This small pinion takes 43 mN m at stall from an acetal wheel and drives the next wheel of a servo's train at about 2,900 rpm, turning greased on a fixed 2.0 mm pin. With z measured up from the acetal hub's underside, that hub is 6.0 mm across and ends at z 1.4, and its bore can be moulded to any shape; the driven brass wheel has 49 teeth of module 0.3, 20 degrees, shift -0.4, stands 9.0 mm away at z 1.8 to 3.0 and needs a ratio of 4.45. Another gear on the same pin begins at z 3.35. Quantity: 100,000 yearly.

The ratio gives 11 teeth. A shift of 0.4 keeps the hob from undercutting them, which at 20 degrees takes at least (17 - 11) / 17 = 0.35. Under the roots only 0.38 mm of wall is left over the bore, and each tooth meets its wheel over four times a turn of that wheel, so the part is hardened 42CrMo4.

A plain press fit in acetal would creep loose. I hob the teeth from end to end and turn their tips down to 3.6 mm over the 1.4 mm that lies in the hub. Those teeth key the wheel, and the step up to the full 4.14 mm is the shoulder on which it stops.

The full teeth are 1.9 mm long, cover the driven wheel with room at both ends, and stop 0.05 mm short of the next gear. The bore is reamed to 2.02 mm for a greased running fit.

CAD program (build123d, mm):

```python
"""Pinion A, drawn upside down: z = 0 is the free end of the full teeth, at z 3.3 in the brief, and the end that lies in the hub points up."""

import math
from build123d import *

STAGE_2 = (0.3, 11, 49, 0.4, 20)
BACKLASH = 0.05  # modules off each gear's teeth


def pinion(stage):
    return stage[0], stage[1], stage[3], stage[4]


def tip_d(gear):
    module, teeth, shift, _ = gear
    return module * (teeth + 2 + 2 * shift)


WHEEL_A_HUB_L = 1.4
PINION_A_L = 1.9
SPIGOT_A_D = 3.6
EDGE = 0.15  # chamfer of the turned blanks
CENTRE_BORE = 2.02


def level(z):
    return Plane.XY.offset(z)


def teeth(gear, tip=None, backlash=BACKLASH):
    """An involute spur gear's outline, with a tooth on +x."""
    module, count, shift, pressure_angle = gear
    alpha = math.radians(pressure_angle)
    pitch_r = module * count / 2
    base_r, root_r, tip_r = pitch_r * math.cos(alpha), pitch_r - module * (1.25 - shift), (tip or tip_d(gear)) / 2
    thickness = module * (math.pi / 2 + 2 * shift * math.tan(alpha) - backlash)

    def half(r):
        a = math.acos(min(base_r / r, 1))
        return thickness / (2 * pitch_r) + math.tan(alpha) - alpha - math.tan(a) + a

    def point(r, angle):
        return r * math.cos(angle), r * math.sin(angle)

    foot_r = max(base_r, root_r)
    radii = [foot_r + (tip_r - foot_r) * (k / 4) ** 1.5 for k in range(5)]
    step = 2 * math.pi / count
    with BuildLine(mode=Mode.PRIVATE) as tooth:
        for side in (-1, 1):
            Spline([point(r, side * half(r)) for r in radii])
            if foot_r > root_r:
                Line(point(root_r, side * half(foot_r)), point(foot_r, side * half(foot_r)))
        ThreePointArc(point(tip_r, -half(tip_r)), point(tip_r, 0), point(tip_r, half(tip_r)))
        ThreePointArc(point(root_r, half(foot_r)), point(root_r, step / 2), point(root_r, step - half(foot_r)))
    return Face(Wire([edge.rotate(Axis.Z, 360 * k / count) for k in range(count) for edge in tooth.edges()]))


def section(points):
    """A half section through (radius, z) points, to revolve about z."""
    with BuildSketch(Plane.XZ, mode=Mode.PRIVATE) as half:
        with BuildLine():
            Polyline(points, close=True)
        make_face()
    return half.sketch


def cut_teeth(gear, low, high, backlash=BACKLASH):
    """Hobs the blank that is being built between two heights."""
    with BuildSketch(level(low), mode=Mode.PRIVATE) as gaps:
        Circle(tip_d(gear) / 2 + 1)
        add(teeth(gear, tip_d(gear) + 0.02, backlash), mode=Mode.SUBTRACT)
    extrude(gaps.sketch, high - low, dir=(0, 0, 1), mode=Mode.SUBTRACT)


def pinion_profile(tip, length, spigot_d=0, spigot_l=0):
    """A pinion's blank as (radius, z), from the end of its spigot down to z = 0."""
    r, s, end = tip / 2, spigot_d / 2, length + spigot_l
    top = [(s - EDGE, end), (s, end - EDGE), (s, length), (r, length)] if spigot_d else [(r - EDGE, end), (r, end - EDGE)]
    return [*top, (r, EDGE), (r - EDGE, 0)]


gear = pinion(STAGE_2)
tip = tip_d(pinion(STAGE_2))
length = PINION_A_L
bore = CENTRE_BORE
spigot_d = SPIGOT_A_D
spigot_l = WHEEL_A_HUB_L

end, mouth = length + spigot_l, EDGE / 2
with BuildPart() as part:
    revolve(section([(bore / 2, end - mouth), (bore / 2 + mouth, end), *pinion_profile(tip, length, spigot_d, spigot_l), (bore / 2, 0)]), Axis.Z)
    cut_teeth(gear, 0, end)

result = part.part
```
